Each battery cell in our robot needs a terminal on its flat base, so that a wire can be soldered on without heating the cell itself.

The cell is 17 mm across and its base edge is rounded at 0.6 mm. Measure from the cell's axis and its base. Behind the base there is only 0.25 mm before an insulating card. The wire, 1.1 mm thick with its insulation, comes along the side of the cell in the narrow groove between neighbouring cells, and its joint sits about 3 mm from the base. The terminal may be joined to the cell on the base only; the side has an insulating sleeve.

It carries up to 1.5 A, behind a fuse that holds 2 A. Fifteen a year.

The wire arrives along the side but the cell can only be joined on its base, so the terminal is an angle: a foot on the base and a leg along the cell.

The gap behind the base sets the thickness. Strip of 0.2 mm fits in 0.25 mm. At 2.5 mm wide it has 0.5 mm² of section, so 1.5 A is 3 A/mm². Nickel silver resists enough to heat up under a spot welder, and it takes solder well.

The foot reaches 5 mm in from the cell's edge, which is room for the welds. The leg is 6 mm long, so the wire's joint sits at its middle, out of the thin gap. The wire is soldered to the leg before the foot is welded to the cell. Once welded, the leg lies flat on the sleeve, and the iron would melt the sleeve and heat the cell.

The inside of the bend is 0.4 mm in radius, tighter than the cell's 0.6 mm edge, so both foot and leg lie flat. The blank is a plain strip, cut to length and bent once over a mandrel.

CAD program (FreeCAD, mm):

```python
"""Base tag. Angled strip: its foot (at the origin) is welded on a cell's base on the bench; its leg lies along the same cell.

The origin is at the foot's inner end, on the face away from the cell. x points out to the cell's edge and z along the leg,
so the cell's axis is at x = -3.5 and its base at z = 0.2.
"""

import math

import FreeCAD as App
import Part
from FreeCAD import Vector

TAG_W, TAG_T, TAG_R = 2.5, 0.2, 0.4
BASE_TAG_FOOT, BASE_TAG_LEG = 5, 6

y = -TAG_W / 2
top = TAG_T + BASE_TAG_LEG
outer_r = TAG_R + TAG_T
bend_x = BASE_TAG_FOOT - TAG_R
bend_z = TAG_T + TAG_R
c = math.cos(math.radians(45))

# Side profile of the strip, with the bend's outer and inner arcs
p1 = Vector(0, y, 0)
p2 = Vector(bend_x, y, 0)
outer_mid = Vector(bend_x + outer_r * c, y, bend_z - outer_r * c)
p3 = Vector(BASE_TAG_FOOT + TAG_T, y, bend_z)
p4 = Vector(BASE_TAG_FOOT + TAG_T, y, top)
p5 = Vector(BASE_TAG_FOOT, y, top)
p6 = Vector(BASE_TAG_FOOT, y, bend_z)
inner_mid = Vector(bend_x + TAG_R * c, y, bend_z - TAG_R * c)
p7 = Vector(bend_x, y, TAG_T)
p8 = Vector(0, y, TAG_T)

profile = Part.Wire([
    Part.LineSegment(p1, p2).toShape(),
    Part.Arc(p2, outer_mid, p3).toShape(),
    Part.LineSegment(p3, p4).toShape(),
    Part.LineSegment(p4, p5).toShape(),
    Part.LineSegment(p5, p6).toShape(),
    Part.Arc(p6, inner_mid, p7).toShape(),
    Part.LineSegment(p7, p8).toShape(),
    Part.LineSegment(p8, p1).toShape(),
])
tag = Part.Face(profile).extrude(Vector(0, TAG_W, 0))

result = tag
Part.show(result)
```
